A soft plastic sleeve around a link in a prosthetic foot is open along its front. This piece crosses the opening and holds the two lips together, with a screw from the far side. Distances are from the seat under its head.

- Hole through both lips: 4.7.
- Seats for the heads: 6.2 across, 20 apart.
- Far side: an M3 x 6 button screw, with thread lock.
- Between 3.1 and 16.9 the space is open to the front, and a thin tool can reach in.
- The near head shows; it should be smooth, with no slot or socket.
- Tightening must not crush the plastic.
- Wet use; 3,000 a year.

The lips are soft, so the metal has to set their distance. The shank is exactly 20 long: the screw's head comes to rest on its end, and the plastic is held but not crushed.

At 4.5 across, the shank slides into the 4.7 hole and leaves 0.75 of wall round the M3 thread. The thread is 7 deep, enough for the 6 mm screw, in a hole 10 deep.

With a plain head, something else must stop the post from turning. A 2 mm cross hole, 6 below the head, lies in the open space between the lips. A pin through it holds the post while the screw is tightened, and the head stays smooth.

The head is 5.7 across and 1.6 high, with a bevelled rim. Stainless 303 cuts freely and stands fresh water. The post is turned from bar and cross-drilled.

The model, in build123d:

```python
"""Cover post."""

from build123d import *

POST_SEAT_Y = 10
POST_HEAD_D = 5.7
POST_HEAD_T = 1.6
POST_BEVEL = 0.9
POST_D, POST_PLAY, POST_L = 4.7, 0.2, 2 * POST_SEAT_Y
POST_THREAD_D = 3
POST_TAP_DRILL = 2.5
POST_THREAD_L = 7
POST_HOLE_L = 10
TOMMY_D, TOMMY_Z = 2, -6  # a cross hole between the cover's lips holds the post while its screw is tightened


def frame(x, z, lean=0):
    """A place in the side view, tipped forward by lean."""
    return Pos(x, 0, z) * Rot(0, lean, 0)


FAR = 100  # a cut that goes right through


def rounded(corners):
    """A sketch through (x, y, radius) corners."""
    area = sum(a[0] * b[1] - b[0] * a[1] for a, b in zip(corners, corners[1:] + corners[:1]))
    with BuildSketch() as sketch:
        Polygon(*[corner[:2] for corner in (corners if area > 0 else corners[::-1])], align=None)
        for x, y, radius in corners:
            if radius:
                fillet(sketch.vertices().sort_by_distance((x, y, 0))[0], radius)
    return sketch.sketch


def half_section(profile):
    return rounded([(*point, 0)[:3] for point in profile])


def turned(profile):
    """A solid of revolution about z through (radius, z) points; a third number rounds that corner."""
    with BuildPart() as part:
        with BuildSketch(Plane.XZ):
            add(half_section(profile))
        revolve(axis=Axis.Z)
    return part.part


r, head, bore = (POST_D - POST_PLAY) / 2, POST_HEAD_D / 2, POST_TAP_DRILL / 2
with BuildPart() as post:
    add(turned([(0, POST_HEAD_T), (head - POST_BEVEL, POST_HEAD_T), (head, POST_HEAD_T - POST_BEVEL), (head, 0), (r, 0), (r, -POST_L), (POST_THREAD_D / 2, -POST_L),
                (POST_THREAD_D / 2, POST_THREAD_L - POST_L), (bore, POST_THREAD_L - POST_L), (bore, POST_HOLE_L - POST_L), (0, POST_HOLE_L - POST_L + 0.6 * bore)]))
    with Locations(frame(0, TOMMY_Z, 90)):
        Cylinder(TOMMY_D / 2, FAR, mode=Mode.SUBTRACT)

result = post.part
```
